- Four of these hold two heavy plates of a press frame 835 mm apart.
- An M20 threaded rod runs through each one. It screws into the lower plate, passes a 22 mm hole in the upper plate and is tightened with a nut to about 30 kN.
- When the press returns, its cylinder can add up to 54 kN of squeeze, shared by the four.
- Room: a block stands 25 mm from the rod's axis, near the lower plate. Beside two of the rods, a round valve screwed into that block comes nearer, to 23 mm from the axis.
- All four must be equally long, or the plates won't lie parallel.
- Indoors; 800 a year.

A tube over the rod is the simplest spacer that can also be clamped hard. It is sawn from stock tube, all to one stop so that the lengths agree, and painted. No machining is needed if the saw cuts square.

The size is 35 mm outside with a 6 mm wall. The bore of 23 mm slips over the M20 rod with 1.5 mm to spare all round. The outside stays 7.5 mm clear of the block and 5.5 mm clear of the valves.

Its section is π/4 x (35² - 23²) = 547 mm². Clamping and return stroke together press with 30 + 13.5 = 43.5 kN, which is 80 MPa, a third of what S235 yields at. Buckling would come a little before yielding. With hinged ends, π²EI/L² gives 178 kN for 835 mm of this tube, but that is 326 MPa, more than the steel yields at, so Euler's formula doesn't hold here. Johnson's does: with a slenderness of 80 it gives 235 x (1 - 235 x 80²/(4π² x 210000)) = 192 MPa, or 105 kN, which is 2.4 times the load.

CAD program (CadQuery, mm):

```python
"""Metering pillar."""

import cadquery as cq

METER_SPACER = (35, 6, 835)

outside = METER_SPACER[0]
inside = METER_SPACER[0] - 2 * METER_SPACER[1]
height = METER_SPACER[2]

result = cq.Workplane("XY").circle(outside / 2).circle(inside / 2).extrude(height)
```
